Pan and tilt of a robot's camera head each have a worm gear with a slipping clutch. Design the wheel.

- Ratio 50:1. The worm is hardened, polished steel, single-start and right-handed: axial pitch 3.94 mm, pitch radius 8.67 mm, pressure angle 20°. Its axis crosses at a right angle, 40 mm away.
- The wheel turns on a 29.94 mm steel sleeve, only while the clutch slips.
- A friction ring, 44 mm outside, 30.3 mm inside and 3 mm thick, lies against each side. A spring presses them with 1,200 N. Over both rings' outer faces the pack measures 12 mm.
- The wheel must carry both rings round. They have three 3.1 mm holes on a 37 mm circle.
- The clutch slips at 5 Nm. The output turns at up to 60°/s.
- Greased once, for life; quiet enough for a terminal hall.
- 400 wheels a year.

Against a polished steel worm, acetal runs quietly and needs little grease. The blank is turned from tube, and the teeth are hobbed: 50 teeth of module 1.25 at a 4.13° helix, which matches the worm's lead. They are cut straight through, without a throat, so the wheel needn't be set exactly along its axis.

At 5 Nm a tooth takes 5 / 0.0313 = 160 N. Without a throat, the worm touches it almost at a point, and down to the root the load spreads over only about twice the tooth's depth of 2.8 mm: 5.6 mm of the 10 mm width. One tooth alone then sees about 160 / (5.6 × 1.25 × 0.4) = 57 MPa at its root. Acetal yields at about 65 MPa, so it bears this for the short while that the clutch slips, but with little to spare.

Each face has a recess, 44.4 mm wide and 2 mm deep, where the friction ring sits with 1 mm standing out. That leaves a 6 mm web and makes the pack 12 mm. Three 2.9 mm holes through the web hold 3 mm pins by a press fit. The pins reach into both rings and drive them.

CAD program (CadQuery, mm):

```python
"""Worm wheel. z = 0 is the wall that carries the drive; the worm's axis and the middle of the wheel's width are at z = 25."""

from math import acos, cos, degrees, pi, radians, sin, tan
import cadquery as cq


def polar(r, angle):
    return r * cos(radians(angle)), r * sin(radians(angle))


def circle_of(count, d, start=0):
    return [polar(d / 2, start + 360 * k / count) for k in range(count)]


MODULE = 1.25
TEETH = 50
WHEEL_W = 10
BACKLASH = 0.12
WORM_Z = 25
HELIX = 4.13
GEAR_R = MODULE * TEETH / 2 / cos(radians(HELIX))
LEAD = 2 * pi * GEAR_R / TEETH


def plan(z=0):
    """Sketch in x and y, extruded upward."""
    return cq.Workplane("XY", origin=(0, 0, z))


CLUTCH_D = 44
CLUTCH_SLEEVE = 30
LINING_SEAT, LINING_PIN, LINING_PINS = 2, 3, circle_of(3, 37)
GEAR_Z = WORM_Z - WHEEL_W / 2


def gear_outline(z):
    """The worm wheel's involute teeth at a height; they wind right-handed. It is hobbed through, without a throat."""
    pressure = radians(20)
    base, root, tip = GEAR_R * cos(pressure), GEAR_R - 1.25 * MODULE, GEAR_R + MODULE
    twist = degrees((z - WORM_Z) * tan(radians(HELIX)) / GEAR_R)

    def half(r):
        roll = acos(base / r)
        return degrees((LEAD / 2 - BACKLASH) / (2 * GEAR_R) + tan(pressure) - pressure - tan(roll) + roll)

    outline = plan(z).moveTo(*polar(root, twist - half(root)))
    for k in range(TEETH):
        middle = twist + 360 * k / TEETH
        rising = [polar(r, middle - half(r)) for r in (root, GEAR_R, tip)]
        falling = [polar(r, middle + half(r)) for r in (tip, GEAR_R, root)]
        if k > 0:
            outline = outline.lineTo(*rising[0])
        outline = outline.threePointArc(*rising[1:]).lineTo(*falling[0]).threePointArc(*falling[1:])
    return outline.close().val()


LINING_SEAT_D, LINING_PIN_HOLE = CLUTCH_D + 0.4, LINING_PIN - 0.1

blank = cq.Solid.makeLoft([gear_outline(GEAR_Z), gear_outline(GEAR_Z + WHEEL_W)], True)
wheel = (
    cq.Workplane(obj=blank)
    .cut(plan(GEAR_Z).circle(CLUTCH_SLEEVE / 2).extrude(WHEEL_W))
    .cut(plan(GEAR_Z).pushPoints(LINING_PINS).circle(LINING_PIN_HOLE / 2).extrude(WHEEL_W))
)
for z in (GEAR_Z, GEAR_Z + WHEEL_W - LINING_SEAT):
    wheel = wheel.cut(plan(z).circle(LINING_SEAT_D / 2).extrude(LINING_SEAT))

result = wheel
```
